- This lid closes the electronics housing on top of an upright gas flowmeter probe. Fitters open it on site by hand or with a plain 12 mm bar.
- Datum: the housing's flat rim, on the axis of its opening.
- Opening, going down: smooth 125 mm bore to 8 mm, with a lead-in that narrows from 126.5 mm over the first 1.5 mm, M124 x 2 female thread to 21 mm, clearance to 25 mm, then a 120 mm bore.
- Seal: EPDM O-ring, 120 mm inside, 3 mm cord, working in the smooth bore.
- At least five threads must engage, and the lid must come to rest metal to metal on the rim.
- A clamp beside the lid keeps it from unscrewing. Its body begins 69 mm from the axis. Its lip reaches in to 66 mm and presses down at 5.5 mm above the rim; when slack, it swings in from the side.
- Surroundings: -20 to 60 °C, IP67. No line pressure inside.
- Yearly need: 1,500.

A lid that is opened on site needs a sound thread, a protected seal and something for a bar to push on.

- **Process:** investment cast in 316L, then turned on skirt and flange. A solid bar of 137 x 45 mm would weigh 5.3 kg, and most would become chips.
- **Thread:** it overlaps the housing's by 10.5 mm, or 5.25 turns. A dry lubricant guards against galling.
- **Stop:** the skirt is 22.5 mm long and ends 2.5 mm above the narrower bore, so the flange meets the rim first.
- **Seal:** a 120 mm groove leaves 2.5 mm for the 3 mm cord, a squeeze of 17%. It lies above the thread, so the ring enters only the smooth bore.
- **Flange:** 137 mm across, it clears the clamp's body by 0.5 mm. It is 5.5 mm thick to meet the lip, and a 0.8 mm top chamfer lifts the slack clamp as it swings in.
- **Top:** four notches, 13 mm wide at the floor, take a bar across the lid. They are level with the dished middle, so water drains out. Twenty shallow flutes give grip.

CAD program (CadQuery, mm):

```python
"""Cover."""

import cadquery as cq

STOCK = 1  # on cast faces that are machined
EDGE = 0.5  # chamfer of turned edges
ROOT = 0.8  # radius under the cast flange, at its outer edge and at the skirt
RIM_R = 68.5
COVER_THREAD = 124
FLANGE_T, GRIP_R, GRIP_H, CROWN_R, CROWN_W, CROWN_H, DISH_R, DISH_Z = 5.5, 65.5, 19, 59, 5, 22.5, 46, 15.5
CROWN_BLEND = 1.5
NOTCH_W = 13
NOTCH_TOP_W = 24
FLUTES, FLUTE_STEP, FLUTE_R, FLUTE_DEPTH = 5, 12.5, 5, 1
SKIRT_L, SKIRT_ROOM_R, COVER_WALL, THREAD_LEAD = 22.5, 56.5, 5, 1.5
LAND_D, LAND_L, LAND_END, COVER_SEAL_D, COVER_SEAL_W = 124.8, 2, 7.5, 120, 4
COVER_RELIEF_D, COVER_RELIEF = 121, 3
RAMP = 0.8


def turned(*section):
    """Revolves a half section of (radius, height) about the Z axis."""
    return cq.Workplane("XZ").polyline(section).close().revolve(360, (0, 0), (0, 1))


def groove(d, z, width):
    return turned((d / 2, z), (d, z), (d, z + width), (d / 2, z + width))


def cover_casting():
    """As cast, with stock on skirt and flange."""
    skirt_r, ceiling = LAND_D / 2 + STOCK, DISH_Z - COVER_WALL
    casting = turned(
        (0, DISH_Z), (DISH_R, DISH_Z), (CROWN_R - CROWN_W, CROWN_H), (CROWN_R, CROWN_H), (GRIP_R - 0.5, GRIP_H), (GRIP_R, FLANGE_T),
        (RIM_R - RAMP, FLANGE_T), (RIM_R + STOCK, FLANGE_T - RAMP - STOCK), (RIM_R + STOCK, -STOCK), (skirt_r, -STOCK),
        (skirt_r, -SKIRT_L - STOCK), (SKIRT_ROOM_R, -SKIRT_L - STOCK), (SKIRT_ROOM_R, ceiling), (0, ceiling))
    casting = casting.edges("%CIRCLE").filter(lambda e: e.Center().z > ceiling - 0.1).fillet(CROWN_BLEND)
    casting = casting.edges("%CIRCLE").filter(lambda e: abs(e.Center().z + STOCK) < 0.1).fillet(ROOT)
    # Four notches for a bar
    notch = (
        cq.Workplane("XZ")
        .polyline([(-NOTCH_W / 2, DISH_Z), (NOTCH_W / 2, DISH_Z), (NOTCH_TOP_W / 2, CROWN_H + 1), (-NOTCH_TOP_W / 2, CROWN_H + 1)])
        .close()
        .extrude(RIM_R, both=True)
    )
    for turn in (45, -45):
        casting = casting.cut(notch.rotate((0, 0, 0), (0, 0, 1), turn))
    # Grip flutes between the notches
    for k in range(FLUTES):
        flutes = (
            cq.Workplane("XY", origin=(0, 0, FLANGE_T))
            .polarArray(GRIP_R + FLUTE_R - FLUTE_DEPTH, (k - FLUTES // 2) * FLUTE_STEP, 360, 4)
            .circle(FLUTE_R)
            .extrude(CROWN_H)
        )
        casting = casting.cut(flutes)
    return casting


COVER_SKIRT = [(COVER_THREAD / 2 - THREAD_LEAD, -SKIRT_L), (COVER_THREAD / 2, THREAD_LEAD - SKIRT_L), (COVER_THREAD / 2, -LAND_END),
               (LAND_D / 2, EDGE - LAND_END), (LAND_D / 2, 0), (RIM_R - EDGE, 0), (RIM_R, EDGE)]

# Thread, lands and bright flange, then the seal's groove and the thread's relief
cover = (
    cover_casting()
    .intersect(turned((0, -SKIRT_L), *COVER_SKIRT, (RIM_R, CROWN_H + 1), (0, CROWN_H + 1)))
    .cut(groove(COVER_SEAL_D, -LAND_L - COVER_SEAL_W, COVER_SEAL_W))
    .cut(groove(COVER_RELIEF_D, -LAND_END - COVER_RELIEF, COVER_RELIEF))
)

result = cover
```
